Needed: 1,200 lids a year for the rear end of a servomotor, where they close the room that holds its resolver and leads. The motor's end is an octagon, 176 mm across flats, with a 148 mm round opening. Four M5 threads sit on a 164 mm circle at every second corner, and a 1.5 mm rubber gasket lies between. Some motors stand upright, so wash water can pool on the lid, and the joint must keep to IP67.

A flat plate is enough here, because nothing is mounted on it and the gasket does the sealing. The outline follows the motor's octagon, 176 mm across flats with 8 mm corners, so there is no ledge to hold dust.

With only four screws, neighbouring ones are 82 × √2 = 116 mm apart, and the lid must press the rubber evenly between them. That asks for stiffness. I take 4.76 mm of 6061-T6 aluminium. Stiffness grows with the cube of thickness, so it is nearly four times as stiff as a 3 mm sheet of the same metal.

The plate is laser-cut with four 5.5 mm holes. Each leaves about 5 mm of gasket towards the opening. The lid has no other hole, is tumbled to take off the edges, and is painted.

CAD program (FreeCAD, mm):

```python
"""Motor lid."""

import math
import FreeCAD as App
import Part
from FreeCAD import Vector

CLEAR = {3: 3.4, 4: 4.5, 5: 5.5, 6: 6.6, 8: 9, 10: 11, 12: 13.5, 16: 17.5, 24: 25}
COVER_T = 4.76


def polar(r, degrees):
    return Vector(r * math.cos(math.radians(degrees)), r * math.sin(math.radians(degrees)), 0)


def circle_of(count, pcd, first=0):
    return [polar(pcd / 2, first + 360 * k / count) for k in range(count)]


flange = 180
thickness = COVER_T

# Octagonal plate, 176 across flats, with rounded corners
corners = circle_of(8, (flange - 4) / math.cos(math.pi / 8), 22.5)
outline = Part.Face(Part.makePolygon(corners + corners[:1]))
blank = outline.extrude(Vector(0, 0, thickness))
upright = [e for e in blank.Edges if e.BoundBox.ZLength > thickness / 2]
piece = blank.makeFillet(8, upright)

# Clearance holes for the lid screws
motor_lid_screws = circle_of(4, flange - 16, 22.5)
for spot in motor_lid_screws:
    piece = piece.cut(Part.makeCylinder(CLEAR[5] / 2, thickness + 2, spot - Vector(0, 0, 1)))

result = piece
Part.show(result)
```
